A sleeved cable bundle, 34 mm thick, loops up to a robot's elbow, and its end must be held there with a cable tie.

The elbow casing offers a flat vertical pad with three M6 threads in a column, 21 mm apart. Take the middle one as datum. The bundle's centre line passes 46 mm forward and 50 mm up. It lies 17.5 mm behind the pad's plane, on the casing's side, and leans 20° forward from the vertical. The tie must not slide along or twist the bundle.

The loop swings as the arm moves; allow 50 N at the tie in any direction. There is dust and splashing, and the sleeve must not chafe. Each robot has one, so 1,200 a year.

The bundle's surface comes within 0.5 mm of the pad's plane, so a flat plate screwed to the pad already lies against it. No bend is needed, and a laser-cut S235 plate does the job.

From the screwed part, 27 mm wide, a finger reaches forward and up. It leans 20°, like the bundle, so the two lie side by side and the tie wraps both squarely. The finger is about 14 mm wide. On plain long edges, only friction would keep the tie from sliding off the open end, 12 mm further up, when the loop pulls upward with its 50 N. So each long edge has a notch 6 mm wide and 2 mm deep where the tie crosses it, on the line square to the finger through the point 46 mm forward and 50 mm up. The 10 mm left between the notches are enough: a load across the plate acts right there and has almost no lever, and the upward pull, on the bundle's centre line 20.5 mm from the middle of the plate, makes 17 MPa.

Thickness follows from the swinging loop. 50 N across the plate on a 30 mm lever is 1.5 N m. On a section 14 wide and 6 thick that gives 18 MPa, so 6 mm is stiff and far from fatigue. All three threads are used, through 6.6 mm holes.

The corners are rounded by 3 to 6 mm, those of the notches by 0.5 mm, the edges tumbled and the piece powder-coated, so that nothing sharp rubs the sleeve.

The model, in CadQuery:

```python
"""Elbow clamp. On the casing's right side: its finger holds the end of the elbow loop."""

import cadquery as cq

CLEAR = {3: 3.4, 4: 4.5, 5: 5.5, 6: 6.6, 8: 9, 10: 11, 12: 13.5, 14: 15.5, 16: 18}
BRACKET_T = 6

CLAMP_HOLES = [(0, y) for y in (-21, 0, 21)]
TIE_AT = (46, 50)  # the bundle's centre line passes here, and the tie crosses the finger
NOTCH_W, NOTCH_DEPTH, NOTCH_R = 6, 2, 0.5  # they keep the tie from sliding along the finger


def notch(a, b):
    """The corners of the tie's notch in the edge from a to b of an anticlockwise outline."""
    start = cq.Vector(*a)
    along = (cq.Vector(*b) - start).normalized()
    inward = cq.Vector(-along.y, along.x)
    middle = start + along * (cq.Vector(*TIE_AT) - start).dot(along)
    places = [(-1, 0), (-1, NOTCH_DEPTH), (1, NOTCH_DEPTH), (1, 0)]
    points = [middle + along * (side * NOTCH_W / 2) + inward * depth for side, depth in places]
    return [(p.x, p.y, NOTCH_R) for p in points]


# x, y and radius of each corner
edge = [(-11, -31, 5), (16, -31, 5), (16, 22, 6), (41, 22, 6), *notch((41, 22), (55, 60)), (55, 60, 4)]
edge += [(42, 65, 4), *notch((42, 65), (31.5, 36)), (31.5, 36, 3), (-11, 36, 5)]

part = cq.Workplane("XY").polyline([(x, y) for x, y, r in edge]).close().extrude(BRACKET_T)
for x, y, r in edge:
    part = part.edges(cq.selectors.NearestToPointSelector((x, y, BRACKET_T / 2))).fillet(r)

result = (
    part.faces(">Z")
    .workplane(origin=(0, 0, 0))
    .pushPoints(CLAMP_HOLES)
    .hole(CLEAR[6])
)
```
